A 24 V brake coil of 765 turns of 0.355 mm enamelled wire needs a former that carries it through winding and insulates it from the steel round it. The finished coil drops into a ring-shaped window in a steel body, 46 mm inside diameter, 68 mm outside diameter and 15 mm deep from the pole face, and is potted there with resin that must cover it; in use the coil gives off 24 W and reaches 120 °C. One brake goes into each of 6,000 motors a year.

Space for copper decides the shape, since the window is fixed. The barrel wall is therefore at most 1 mm, and the flanges thin from 1 mm to 0.85 mm at the rim. That leaves a winding space 12.4 mm long and 9.25 mm high. With about 31 turns to a layer, 25 nested layers take some 8.5 mm.

It clears the window by 0.15 mm all round. At 14.4 mm long it stays 0.6 mm below the pole face, which leaves room for resin over the top.

The mould needs two slides for the winding space, and the bore has 0.6° of draft for its core. The gate sits on a flat cut across the flanges, 33.4 mm from the axis. There the gate's stub has 0.6 mm to the steel, so it needs no trimming flush. Small fillets at the flange roots keep them from cracking under the wire's side pressure.

The part in build123d (millimetres):

```python
"""Brake bobbin."""

import math
from build123d import *

WINDOW_IN_R = 23
WINDOW_OUT_R = 34
BOBBIN_L = 14.4
BOBBIN_T = 1
BOBBIN_RIM_T = 0.85
BOBBIN_PLAY = 0.15
TAPE_ROOM = 0.6


def rise(length, degrees):
    return length * math.tan(math.radians(degrees))


def half_section(*points):
    """A sketch of (radius, z) points, to revolve about z."""
    with BuildSketch(Plane.XZ) as section:
        Polygon(*points, align=None)
    return section.sketch


def circles_at(part, z):
    return [e for e in part.edges() if abs(e.bounding_box().min.Z - z) < 1e-3 and abs(e.bounding_box().max.Z - z) < 1e-3]


BOBBIN_IN_R, BOBBIN_OUT_R = WINDOW_IN_R + BOBBIN_PLAY, WINDOW_OUT_R - BOBBIN_PLAY
BOBBIN_BARREL_R = BOBBIN_IN_R + BOBBIN_T
BOBBIN_FLAT_R = WINDOW_OUT_R - TAPE_ROOM  # a flat on the flanges, level with the winding, keeps the gate's vestige off the window's wall

with BuildPart() as bobbin:
    revolve(half_section((BOBBIN_IN_R, 0), (BOBBIN_OUT_R, 0), (BOBBIN_OUT_R, BOBBIN_RIM_T), (BOBBIN_BARREL_R, BOBBIN_T), (BOBBIN_BARREL_R, BOBBIN_L - BOBBIN_T),
                         (BOBBIN_OUT_R, BOBBIN_L - BOBBIN_RIM_T), (BOBBIN_OUT_R, BOBBIN_L), (BOBBIN_IN_R + rise(BOBBIN_L, 0.6), BOBBIN_L)), Axis.Z)
    fillet(circles_at(bobbin.part, BOBBIN_T) + circles_at(bobbin.part, BOBBIN_L - BOBBIN_T), BOBBIN_T / 3)
    split(bisect_by=Plane.XZ.offset(BOBBIN_FLAT_R), keep=Keep.BOTTOM)

result = bobbin.part
```
